Background: a belt turns a robot's forearm through this pulley, in high vacuum. Heights are from its lower end, on the elbow's axis.

Needs:
- Turn twice as fast as the 48-tooth 5GT pulley that drives it; belt 15 mm wide, pull up to 314 N.
- Carry the forearm's hub, whose flat underside lies at 15.6 mm. It has a 24 mm recess, 2.3 mm deep, and six M2.5 threads on a 29.2 mm circle, the first at 30°.
- Hold the outer ring of a 12 x 24 x 6 mm bearing, from 0.5 to 6.5 mm. This ring turns with the pulley.
- Clear a standing collar, 15.5 mm across, inside.
- A separate belt flange, 2 mm thick, lies against the lower end and takes the screw heads.

The annual quantity is 100.

The ratio asks for 24 teeth, only 37 mm over the tips, and a bearing and six screws must fit inside them. Toothed 6061 bar is turned to length, drilled on the mill and hard anodised, with the bearing seat and the spigot masked. Half of the layer grows outward, so 0.03 mm of it would narrow the seat by 0.03 mm, which triples its press, and use up the spigot's 0.03 mm of play.

The screws settle the tooth position. Their 2.9 mm holes reach 16.05 mm from the axis, and the grooves go down to 16.56. Under a groove only 0.5 mm would remain, so each hole sits under a tooth, with 2.5 mm outside it and 1.1 mm slantwise to the grooves on either side. Inward, 1.2 mm is left to the bearing seat.

That seat is bored 0.015 mm under 24, a press fit, because the belt's pull travels round an outer ring that turns. It is 6.5 mm deep and ends on a shoulder with a 20 mm bore, which supports the ring and clears the collar by more than 2 mm.

At the top a 2 mm spigot centres the hub, and the long screws clamp flange, pulley and hub together.

The model, in build123d:

```python
"""Elbow pulley. It holds the lower bearing; six screws, each under a tooth, clamp it between its flange and the hub."""

import math
from build123d import *

CLEARANCE = {2: 2.4, 2.5: 2.9, 3: 3.4, 4: 4.5, 5: 5.5, 6: 6.6}
SLIP = 0.03
BEARING_PRESS = 0.015
LEAD_IN, EDGE = 0.5, 0.3
PROFILES = {"5GT": (5, 0.57, 1.97, 0.5), "3GT": (3, 0.38, 1.17, 0.25), "AT3": (3, 0.2, 1, 0.15)}  # low-backlash forms: pitch, pitch line over the tips, groove depth, tip radius
GT_GROOVE_R, GT_FLARE, AT_GROOVE_W, AT_FLARE = {"5GT": 1.44, "3GT": 0.85}, 12, 1.5, 25
SMALL_TEETH = 24
TEETH_W = 15.6
UPPER_BEARING = (12, 24, 6)
ARM_TEETH_Z = 372.5
ELBOW_BORE = 20
ELBOW_SPIGOT = 2
ELBOW_PULLEY_SCREW_R = 14.6
FOREARM_Z = 401
ELBOW_BEARING_Z = (ARM_TEETH_Z + 0.5, FOREARM_Z + ELBOW_SPIGOT - UPPER_BEARING[2])


def polar(r, angle):
    return r * math.cos(math.radians(angle)), r * math.sin(math.radians(angle))


def circle_of(r, count, start=0):
    return [polar(r, start + k * 360 / count) for k in range(count)]


def below(z, points=((0, 0),)):
    return [Pos(x, y, z) * Rot(180, 0, 0) for x, y in points]


def tip_r(teeth, profile):
    pitch, cord = PROFILES[profile][:2]
    return teeth * pitch / (2 * math.pi) - cord


ELBOW_PULLEY_SCREWS = circle_of(ELBOW_PULLEY_SCREW_R, 6, 30)


class Bored(BasePartObject):
    """A hole of revolution, given as (diameter, depth) from its mouth inward."""

    def __init__(self, *steps):
        points = [(0, 0), *steps] + [(0, steps[-1][1])] * bool(steps[-1][0])
        face = Face(Wire.make_polygon([(d / 2, 0, -z) for d, z in points]))
        super().__init__(part=Solid.revolve(face, 360, Axis.Z), mode=Mode.SUBTRACT)


class Through(Bored):
    def __init__(self, d, length):
        super().__init__((d, 0), (d, length))


class Seat(Bored):
    """A bore with a lead-in at its mouth."""

    def __init__(self, d, depth, lead=LEAD_IN):
        super().__init__((d + 2 * lead, 0), (d, lead), (d, depth))


def section(points, datum=0):
    """The half section of a turned piece from (diameter, height) or (diameter, height, chamfer)."""
    at, outline = [Vector(p[0] / 2, p[1] - datum) for p in points], []
    for k, p in enumerate(points):
        sides = (at[k - 1], at[(k + 1) % len(at)])
        outline += [at[k] + (side - at[k]).normalized() * p[2] for side in sides] if len(p) > 2 else [at[k]]
    with BuildSketch(Plane.XZ) as half:
        Polygon(*outline, align=None)
    return half.sketch


def toothed_bar(teeth, profile, z=0, bore=0):
    """The section of pulley stock: grooves with flared flanks and rounded tips, whose bottom is round (GT) or flat (AT)."""
    tip, (depth, rounding), radius = tip_r(teeth, profile), PROFILES[profile][2:], GT_GROOVE_R.get(profile, 0)
    (x, y), (dx, dy) = (polar(radius, 90 + GT_FLARE), polar(depth, GT_FLARE)) if radius else ((0, AT_GROOVE_W / 2), polar(1.2 * depth, AT_FLARE))
    with BuildSketch(Plane.XY.offset(z)) as bar:
        Circle(tip)
        with PolarLocations(tip - depth + radius, teeth, 180 / teeth):
            if radius:
                Circle(radius, mode=Mode.SUBTRACT)
            Polygon((x, -y), (x + dx, -y - dy), (x + dx, y + dy), (x, y), align=None, mode=Mode.SUBTRACT)
        fillet(bar.vertices().filter_by(lambda v: math.hypot(v.X, v.Y) > tip - 0.01), rounding)
        if bore:
            Circle(bore / 2, mode=Mode.SUBTRACT)
    return bar.sketch


spigot, top = UPPER_BEARING[1] - SLIP, TEETH_W + ELBOW_SPIGOT
with BuildPart() as pulley:
    extrude(toothed_bar(SMALL_TEETH, "5GT", bore=ELBOW_BORE), TEETH_W)
    revolve(section([(ELBOW_BORE, TEETH_W), (spigot, TEETH_W), (spigot, top, EDGE), (ELBOW_BORE, top, EDGE)]), Axis.Z)
    with Locations(below(0)):
        Seat(UPPER_BEARING[1] - BEARING_PRESS, ELBOW_BEARING_Z[0] + UPPER_BEARING[2] - ARM_TEETH_Z, EDGE)
    with Locations(below(0, ELBOW_PULLEY_SCREWS)):
        Through(CLEARANCE[2.5], TEETH_W)

result = pulley.part
```
